A meal-carrying robot has a small guide roller at its front that meets door thresholds before the casters do. Two cheeks hold it under the bottom plate, one at each side; one design must serve both.

Datum: the plate's underside, at the roller's middle.
- Roller: 40 mm diameter and 21.4 mm wide, on a 22 mm long sleeve clamped between the cheeks by an M6 bolt, 58 mm below the plate.
- Plate: two holes for M5 bolts on each side, 27 mm out from the middle and 12 mm ahead of and behind the axle.
- The floor is 83 mm below the plate; stay at least 12 mm above it.
- Load on each cheek at a threshold: 100 N up, 90 N backward and 50 N sideways.
- Indoor floors, wet mopping.
- 2,000 a year.

The roller mostly pushes upward. I therefore fold the top of the cheek outward into a flange under the plate, where the push presses it home and the bolts take the backward and sideways loads. The cheek is 2 mm mild steel, laser-cut, folded once and powder coated against mop water.

The sideways load decides the width. At the fold, 50 N x 54 mm = 2,700 N mm acts on a section 40 mm wide and 2 mm thick, which gives about 100 MPa against 235. Below that the web tapers to 20 mm, since the moment shrinks toward the axle. Its end stops 10 mm under the axle, 15 mm off the floor, with rounded corners.

The web's inner face lies 11 mm from the middle, so the bolt clamps both cheeks on the sleeve and not on the roller. The outline is symmetrical fore and aft, so the same piece turned round makes the other side.

The part in CadQuery (millimetres):

```python
"""Roller cheek. One side of the front roller's fork; y = 0 is the roller's axle, and z = 0 the floor, 83 mm below the brief's datum."""

import cadquery as cq

SHEET_T = 2
PLATE_Z = 83
STAND_W = 76
ROLLER_Y = -210
ROLLER_Z = 25
ROLLER_W = 22
STAND_BOLTS = [(x, ROLLER_Y + y) for y in (-12, 12) for x in (-27, 27)]  # the plate's four holes, in the robot's coordinates

x = ROLLER_W / 2
half = [(10, ROLLER_Z - 10), (20, PLATE_Z - 16), (20, PLATE_Z)]

outline = (
    cq.Workplane("YZ")
    .polyline(half + [(-y, z) for y, z in half[::-1]])
    .close()
    .extrude(50)
    .edges("|X")
    .edges("<Z")
    .fillet(8)
)
axle_hole = cq.Workplane("YZ").center(0, ROLLER_Z).circle(6.4 / 2).extrude(20)
bolt_holes = (
    cq.Workplane("XY")
    .pushPoints([(bx, by - ROLLER_Y) for bx, by in STAND_BOLTS if bx > 0])
    .circle(5.5 / 2)
    .extrude(PLATE_Z + 10)
)

cheek = (
    cq.Workplane("XZ")
    .polyline(
        [
            (STAND_W / 2, PLATE_Z),
            (x, PLATE_Z),
            (x, ROLLER_Z - 10),
            (x + SHEET_T, ROLLER_Z - 10),
            (x + SHEET_T, PLATE_Z - SHEET_T),
            (STAND_W / 2, PLATE_Z - SHEET_T),
        ]
    )
    .close()
    .extrude(30, both=True)
    .edges(cq.selectors.NearestToPointSelector((x, 0, PLATE_Z)))
    .fillet(2 * SHEET_T)
    .edges(cq.selectors.NearestToPointSelector((x + SHEET_T, 0, PLATE_Z - SHEET_T)))
    .fillet(SHEET_T)
    .intersect(outline)
    .cut(axle_hole)
    .cut(bolt_holes)
)

result = cheek
```
